Each driven wheel of a greenhouse cart runs on a short shaft. Its housing must carry the wheel, so that the bearings of the gearbox behind the wall don't, and keep muddy water out.

Datum: the wall's outer face, on the axle; outward is positive.
- Wall 3 mm thick, hole 60.3; four M8 bolts on a circle of 84 pass into the gearbox.
- Gearbox pilot, 51.97 diameter, reaches from −3 to +1.5 and needs centring.
- Two 6205 bearings (25 x 52 x 15) with a 4 mm spacer, the first starting at 5; outer rings slide in.
- Lip seal 30 x 47 x 7 outboard of them.
- Hub's back face at 51; the wheel rim leaves 120 mm diameter.
- Worst case at the tyre, 52 out: 860 N up, 690 N sideways at 140 mm radius; 6.9 kN on the outer bearing.
- 60 a year.

Bearings, seal and gearbox pilot must share one axis, so the part is turned from 6061-T6 bar, with the spigot and all bores cut in one chucking. A single 52 H7 bore takes both bearings and, at its mouth, the gearbox pilot.

The bearings stand against a shoulder at 39 mm and are held by a circlip in a 55 mm groove. Beyond the shoulder follow the 47 mm seal seat and a 32 mm throat, which shields the seal from stones. The end at 50 leaves 1 mm to the hub.

The barrel is 66 mm across, a 7 mm wall round the bearings. Its flange is 104 x 10 mm. The worst moment is 860 x 0.052 + 690 x 0.14 = 141 N m; over bolts 59 mm apart that is 1.2 kN each, light for M8. A groove in the flange's face, between spigot and bolts, takes an O-ring, which stops water that creeps along the wall towards the spigot. The four bolt holes lie outside it and run on through the wall, so the O-ring alone would let water in along the bolts. A larger ring, outside the bolts, would still leave the way under their heads open, and at the foot the wall bends away from it. So the bolts are fitted with neutral-cure silicone under their heads, and once they are tight a bead of it is run round the flange's edge. At the foot, where the wall's bend starts 46.5 mm below the axle, the bead must fill a gap of up to about 3 mm. Both are renewed whenever the housing comes off.

CAD program (build123d, mm):

```python
"""Bearing housing."""

from build123d import *

HANGING = (Align.CENTER, Align.CENTER, Align.MAX)
CLEAR = {2.5: 2.7, 3: 3.4, 4: 4.5, 5: 5.5, 6: 6.6, 8: 9}
CORE_X = 178
HOUSING_FIT = 0.015
BEARING_D = 52
BEARING_W = 15
BEARING_X = 183
SPACER_L = 4
OUTER_BEARING_X = BEARING_X + BEARING_W + SPACER_L
SHOULDER_X = OUTER_BEARING_X + BEARING_W
SEAL_OD = 47
SEAL_SEAT = 8
HOUSING_D, HOUSING_L, HOUSING_FLANGE_D, HOUSING_FLANGE, HOUSING_PCD = 66, 50, 104, 10, 84
SPIGOT_D, SPIGOT_L, THROAT_D = 60, 2.5, 32
ORING_D = 66
ORING_GROOVE = (2.5, 1.55)
BORE_CLIP_SLOT = 2.15
BORE_CLIP_GROOVE = 55  # groove diameter


def ring(pcd, count, z, start=0):
    return [Pos(0, 0, z) * spot for spot in PolarLocations(pcd / 2, count, start).local_locations]


HOUSING_HOLES = ring(HOUSING_PCD, 4, HOUSING_FLANGE, 45)


def outline(points, radii=None):
    """A polygon whose corners are rounded by one radius each; 0 leaves a corner sharp."""
    with BuildSketch() as sketch:
        area = sum(a[0] * b[1] - a[1] * b[0] for a, b in zip(points, [*points[1:], points[0]]))
        Polygon(*(points if area > 0 else points[::-1]), align=None)
        for point, radius in zip(points, radii or ()):
            if radius:
                fillet(sketch.vertices().sort_by_distance((*point, 0))[0], radius)
    return sketch.sketch


def turned(profile, radii=None, mode=Mode.ADD):
    """A body of revolution about z from (radius, z) points."""
    revolve(Plane.XZ * outline(profile, radii), Axis.Z, mode=mode)


def rod(d, low, high, mode=Mode.ADD):
    with Locations((0, 0, (low + high) / 2)):
        Cylinder(d / 2, abs(high - low), mode=mode)


def bore(places, d, depth, start=0):
    """Holes from start to depth below each seat."""
    with Locations(*[place * Pos(0, 0, -start) for place in places]):
        Cylinder(d / 2, depth - start, align=HANGING, mode=Mode.SUBTRACT)


def housing_profile():
    """Radius and height of the spigot side, the barrel side and the bores; the flange seats on the side plate at z = 0."""
    shoulder, seal, rim = SHOULDER_X - CORE_X, SHOULDER_X - CORE_X + SEAL_SEAT, HOUSING_FLANGE
    r, flange, barrel, spigot = (BEARING_D + HOUSING_FIT) / 2, HOUSING_FLANGE_D / 2, HOUSING_D / 2, SPIGOT_D / 2
    return ([(spigot - 0.5, -SPIGOT_L), (spigot, 0.5 - SPIGOT_L), (spigot, 0), (flange - 0.5, 0), (flange, 0.5)],
            [(barrel - 2, HOUSING_L), (barrel, HOUSING_L - 2), (barrel, rim), (flange - 0.5, rim), (flange, rim - 0.5)],
            [(r + 0.8, -SPIGOT_L), (r, 0.8 - SPIGOT_L), (r, shoulder), (SEAL_OD / 2 + 0.4, shoulder), (SEAL_OD / 2, shoulder + 1), (SEAL_OD / 2, seal),
             (THROAT_D / 2, seal), (THROAT_D / 2, HOUSING_L)])


(spigot, barrel, bores), clip = housing_profile(), BEARING_X - CORE_X
with BuildPart() as housing:
    turned(spigot + barrel[::-1] + bores[::-1])
    rod(BORE_CLIP_GROOVE, clip - BORE_CLIP_SLOT, clip, Mode.SUBTRACT)
    with BuildSketch():
        Circle((ORING_D + ORING_GROOVE[0]) / 2)
        Circle((ORING_D - ORING_GROOVE[0]) / 2, mode=Mode.SUBTRACT)
    extrude(amount=ORING_GROOVE[1], mode=Mode.SUBTRACT)
    bore(HOUSING_HOLES, CLEAR[8], HOUSING_FLANGE)  # outside the O-ring: silicone goes under the bolt heads and round the flange's edge

result = housing.part
```
